A rack for 96 sample tubes needs its upper plate, which keeps the tubes upright for a pipetting robot. Tubes are 13 mm wide outside, 11 mm inside and 75 mm long, in 12 columns 18.5 mm apart and 8 rows 18 mm apart about the rack's centre. Their round ends sit in a lower plate, and this plate surrounds them about 49 mm higher up. Ten posts with M3 threads carry it, at x ±113 and y ±74 (the four corners), (-37, -74), (37, -74), (-37, 74), (56, 74) and (±113, 0). The rack stands on a tray of 249 x 178.5 mm, which reaches from x -130 to 119 and from y -90 to 88.5 about the rack's centre, and must stay within it. Buffer and serum may drip on it. One is needed per instrument, 150 a year.

With 106 holes in a flat plate, laser cutting is the natural process, and acrylic cuts cleanly and does not rust under drips. Alcohol crazes its laser-cut edges, though, so the plate is annealed at 80 °C for two hours after cutting and cooled slowly, and serum is wiped off with a disinfectant free of alcohol. I take 6 mm black sheet, 238 x 160 mm, which stays inside the tray, flush with its edge at x 119, and puts 4.3 mm of material outside the post holes. It can't grow on that side.

The tube holes are 13.5 mm. That lets a tube drop in freely and lean by only about 0.4 mm at its rim, little against its 11 mm bore. Between holes 4.5 mm of web remains one way and 5 mm the other. The post holes are 3.4 mm and lie outside the outer tubes, with at least 5.6 mm of web to the nearest tube hole. Corners are rounded by 6 mm for the hands that lift the rack out.

CAD program (CadQuery, mm):

```python
"""Rack top."""

import cadquery as cq

CLEARANCE = {2: 2.4, 2.5: 2.9, 3: 3.4, 4: 4.5, 5: 5.5}

TUBE_PITCH = (18.5, 18)
TUBE_COUNT = (12, 8)
TUBE = (13, 75)
RACK_PLATE = (238, 160)
RACK_T = 6
RACK_POSTS = (
    [(x, -74) for x in (-113, -37, 37, 113)]
    + [(x, 74) for x in (-113, -37, 56, 113)]  # one rear post is out of step and keys the rack
    + [(x, 0) for x in (-113, 113)]
)

hole = TUBE[0] + 0.5

result = (
    cq.Workplane("XY")
    .box(*RACK_PLATE, RACK_T, centered=(True, True, False))
    .edges("|Z")
    .fillet(6)
    .faces(">Z")
    .workplane(origin=(0, 0, RACK_T))
    .rarray(*TUBE_PITCH, *TUBE_COUNT)
    .hole(hole)
    .faces(">Z")
    .workplane(origin=(0, 0, RACK_T))
    .pushPoints(RACK_POSTS)
    .hole(CLEARANCE[3])
)
```
